To take the play out of a robot arm's joint, two 25 × 37 × 7 mm ball bearings on a hollow post must be drawn together from above and stay so. The post has an M25 × 1 thread that starts 1 mm below the upper bearing's top face and ends 6.5 mm above it; the bearing's inner ring is 28.8 mm across, and only that ring may be touched, for the outer one turns. Once set, the piece sits in a 34 mm hole in the turning link and must clear it. Allow 300 N along the axis; the joint is sealed but works in a wet tool, and its setting is done on the bench before the link goes on. Each robot has two such joints, so 240 are made a year.

It has to be set finely and then not move. A 1 mm pitch gives small steps of preload, and an M3 set screw through the side locks it at the chosen place. A plain lock nut pair would be too tall, and a tab washer would only lock in steps.

I turn it from 303 stainless bar, which cuts threads cleanly and does not rust if moisture gets in. It is 32 mm across, 1 mm clear of the hole all round, and 6 mm thick, so it ends within the post's thread.

Its lower face has a nose 28.5 mm across and 0.5 high. That presses on the inner ring alone and keeps the rest of the nut off the turning one.

Two flats 29 mm apart on the upper 4 mm take a thin spanner. The set screw lies on the round side between them.

The part in FreeCAD (millimetres):

```python
"""Preload nut. Set until the joint has no play, then locked by a set screw."""

import FreeCAD as App
import Part
from FreeCAD import Vector

JOINT_BEARING = (25, 37, 7)
POST_SHOULDER = 28.5
NUT_D = 32
NUT_T = 6
NUT_FLATS = 29
NUT_LOCK_Z = 3.2
X = Vector(1, 0, 0)
Z = Vector(0, 0, 1)


def half_section(corners):
    """The face of a turned piece, through corners (diameter, z)."""
    points = [Vector(d / 2, 0, z) for d, z in corners]
    return Part.Face(Part.makePolygon(points + points[:1]))


def tapped(shape, place, way, size, depth):
    """Threads stand at their major diameter."""
    return shape.cut(Part.makeCylinder(size / 2, depth, place, way))


bore = JOINT_BEARING[0]
chamfer = 0.3
nut = half_section([
    (bore, 0),
    (POST_SHOULDER, 0),
    (POST_SHOULDER, 0.5),
    (NUT_D, 0.5),
    (NUT_D, NUT_T - chamfer),
    (NUT_D - 2 * chamfer, NUT_T),
    (bore, NUT_T),
]).revolve(Vector(0, 0, 0), Z, 360)

flat_width = NUT_D - NUT_FLATS / 2
for y in (NUT_FLATS / 2, -NUT_D):
    nut = nut.cut(Part.makeBox(2 * NUT_D, flat_width, NUT_T - 2, Vector(-NUT_D, y, 2)))

nut = tapped(nut, Vector(-NUT_D / 2, 0, NUT_LOCK_Z), X, 3, (NUT_D - bore) / 2 + 0.5)

result = nut.removeSplitter()
Part.show(result)
```
